- Where a spray booth's three hoses end and a painting robot's own tubes begin: paint, atomising air, trigger air.
- From behind: three hoses with G1/4 male ends.
- Towards the front: three push-in fittings with G1/8 threads, up to 14 mm across flats.
- It sits on the right side of the robot's base, on a flat face with two M6 threads 72 mm apart, one above the other.
- The three lines must stay separate.
- Pressure up to 7 bar, plus the pull of hoses being changed with a spanner.
- Solvent- and water-based paint inside, wet overspray outside.
- Needed: 300 a year.

Water-based paint and wet overspray rule out plain steel, and the paint touches the metal, so this is a block of stainless steel 304. At 300 a year it is quickest to mill it from bar, then drill, tap, tumble and passivate it.

The block is 30 x 122 x 25 mm. The three lines lie one above the other, 50 mm apart, with the two screws between them. Each line is one straight Ø6 hole, with G1/4 tapped 12 mm deep behind and G1/8 tapped 8 mm deep in front, so nothing needs plugging.

The spacing lets a hose be changed while the next one is in place. G1/4 hose ends have hexagons of 17 to 19 mm, and a spanner's jaw is about 10 mm thick. Three lines between the screws would be 22 mm apart, in a block of 84 mm, and leave only 3 to 5 mm between neighbours. With the outer lines beyond the screws, 31 to 33 mm is free. The spanner goes on from outside, with its jaws above and below the hexagon.

The robot's outer two tubes also start 50 mm from the middle one. Their designer is asked to bring them together over the 110 mm or so between this block and the sleeve that the three tubes share.

The ports lie 14 mm from the base's face. The wall over a G1/4 thread is then 4.4 mm, and 4.1 mm is left between the outer threads and the screw holes, far more than 7 bar needs. The screws pass through the full 25 mm, so spanner torque goes straight into the base.

CAD program (OpenSCAD, mm):

```openscad
// Hose coupling. It lies on its mounting face, z = 0: on the robot, z points away from the base, x to the front and y up.

$fn = 96;
eps = 0.01;

CLEAR_6 = 6.6;
POINT = 140;  // drill points
PORT_D = 9.728;
PORT_PITCH = 0.907;

// width, length and height; paint, atomising air and trigger air, so far apart that a spanner goes between the hose ends
COUPLING = [30, 122, 25];
COUPLING_AXIS = 14;
COUPLING_PORTS = [50, 0, -50];
COUPLING_SCREWS = [36, -36];
COUPLING_R = 2;

INLET_D = 13.157;
INLET_PITCH = 1.337;
INLET_DEPTH = 12;
OUTLET_DEPTH = 8;
WAY_D = 6;


module panel(w, h, r) {
    offset(r) square([w - 2 * r, h - 2 * r], center = true);
}

// A drilled or, with a pitch, tapped hole, down from z = 0. Threads stand at their major diameter.
module drill(d, depth, pitch = 0) {
    pilot = d - pitch;
    bottom = -depth - 3 * pitch;
    rest = pitch > 0 ? [[pilot / 2, -depth], [pilot / 2, bottom]] : [];
    rotate_extrude()
        polygon(concat(
            [[0, eps], [d / 2, eps], [d / 2, -depth]],
            rest,
            [[0, bottom - pilot / 2 / tan(POINT / 2)]]
        ));
}

// On the face that looks right (way 1) or left (-1).
module side(way, y) {
    translate([way * COUPLING[0] / 2, y, COUPLING_AXIS])
        rotate([0, way * 90, 0])
            children();
}

module coupling() {
    difference() {
        linear_extrude(COUPLING[2])
            panel(COUPLING[0], COUPLING[1], COUPLING_R);

        for (y = COUPLING_SCREWS)
            translate([0, y, COUPLING[2]])
                drill(CLEAR_6, COUPLING[2] + 1);

        for (y = COUPLING_PORTS) {
            side(-1, y) drill(INLET_D, INLET_DEPTH, INLET_PITCH);
            side(1, y) drill(PORT_D, OUTLET_DEPTH, PORT_PITCH);
            side(-1, y) drill(WAY_D, COUPLING[0] - OUTLET_DEPTH);
        }
    }
}

coupling();
```
